Design the lower half of a junction box on a robot's stand. It holds the terminals and takes every cable, so that the cover lifts off with only its own earth wire on it.

Datum: centre of the box on the deck, x along the box.
- Deck threads: four M6 at x = 15 and −135, y = ±80; an M6 earth at (40, −120).
- Terminal strip, 50 × 260 × 50 mm: M4 at (−60, ±120), screwed through into the deck.
- M32 cable glands: two leave toward −x, three toward +x, for cables of 24 mm.
- Cover: an inverted U, 352 mm long in x, 336 mm wide inside, its ceiling 250 mm up. A 4 × 3 mm sponge edge seal between the two is squeezed to 2 mm.
- Two 20 mm square bars, 344 mm long, take the cover's screws. They lie along x at y = ±158, 15 mm up, on M5 end screws.

Dusty hall, no load beyond cable pull. 200 a year.

One U-shaped channel does the job: a floor, and two upright ends that hold the glands. The cover brings the other two sides and the top. I cut it from 2 mm DC01 sheet by laser and fold it twice at 2 mm inner radius, so no corner needs welding.

The cover fixes the outline. A 2 mm gap for the squeezed seal makes the tray 332 mm wide and 248 mm high. It is 348 mm long outside, which leaves 344 mm between its ends for the bars.

The gland holes are 32.5 mm and staggered in height: 212 and 162 mm on one end; 218, 182 and 132 mm on the other. This lets each thick cable bend down to the terminals on its own path.

Every fixing is a plain clearance hole, since 2 mm sheet holds no useful thread. The cut edges are brushed, then the tray is painted with its earth point masked.

The part in CadQuery (millimetres):

```python
"""Box tray."""

import cadquery as cq

CLEAR = {4: 4.5, 5: 5.5, 6: 6.6}
BRUSHED = 0.3

BOX = (348, 340, 252)
BOX_SHEET = 2
BOX_FEET, TERMINAL_SCREWS = [(15, 80), (-135, 80), (-135, -80), (15, -80)], [(-60, -120), (-60, 120)]
TRAY_EARTH = (40, -120)
BOX_GAP = 2
GLAND_D = 32
GLANDS_LEFT = [(-80, 212), (-10, 162)]
GLANDS_RIGHT = [(-90, 218), (-30, 182), (30, 132)]
BAR_WIDTH, BAR_Z = 20, 15
BAR_SCREWS = [(side * (BOX[1] / 2 - BOX_SHEET - BAR_WIDTH / 2), BAR_Z) for side in (1, -1)]

width, height, length = BOX[0], BOX[2] - BOX_SHEET - BOX_GAP, BOX[1] - 2 * (BOX_SHEET + BOX_GAP)
half, t, r = width / 2, BOX_SHEET, BOX_SHEET

inside = (
    cq.Workplane("XY", origin=(0, 0, t))
    .box(width - 2 * t, length, height - t, centered=(True, True, False))
    .edges("|Y and <Z")
    .fillet(r)
)
tray = (
    cq.Workplane("XY")
    .box(width, length, height, centered=(True, True, False))
    .edges("|Y and <Z")
    .fillet(r + t)
    .cut(inside)
    .faces("|Y or >Z")
    .edges()
    .chamfer(BRUSHED)
)

floor_holes = (
    cq.Workplane("XY")
    .pushPoints([*BOX_FEET, TRAY_EARTH])
    .circle(CLEAR[6] / 2)
    .extrude(2 * t)
    .pushPoints(TERMINAL_SCREWS)
    .circle(CLEAR[4] / 2)
    .extrude(2 * t)
)
bar_holes = cq.Workplane("YZ").pushPoints(BAR_SCREWS).circle(CLEAR[5] / 2).extrude(half + t, both=True)
glands_left = cq.Workplane("YZ").pushPoints(GLANDS_LEFT).circle((GLAND_D + 0.5) / 2).extrude(-half - t)
glands_right = cq.Workplane("YZ").pushPoints(GLANDS_RIGHT).circle((GLAND_D + 0.5) / 2).extrude(half + t)

result = tray.cut(floor_holes).cut(bar_holes).cut(glands_left).cut(glands_right)
```
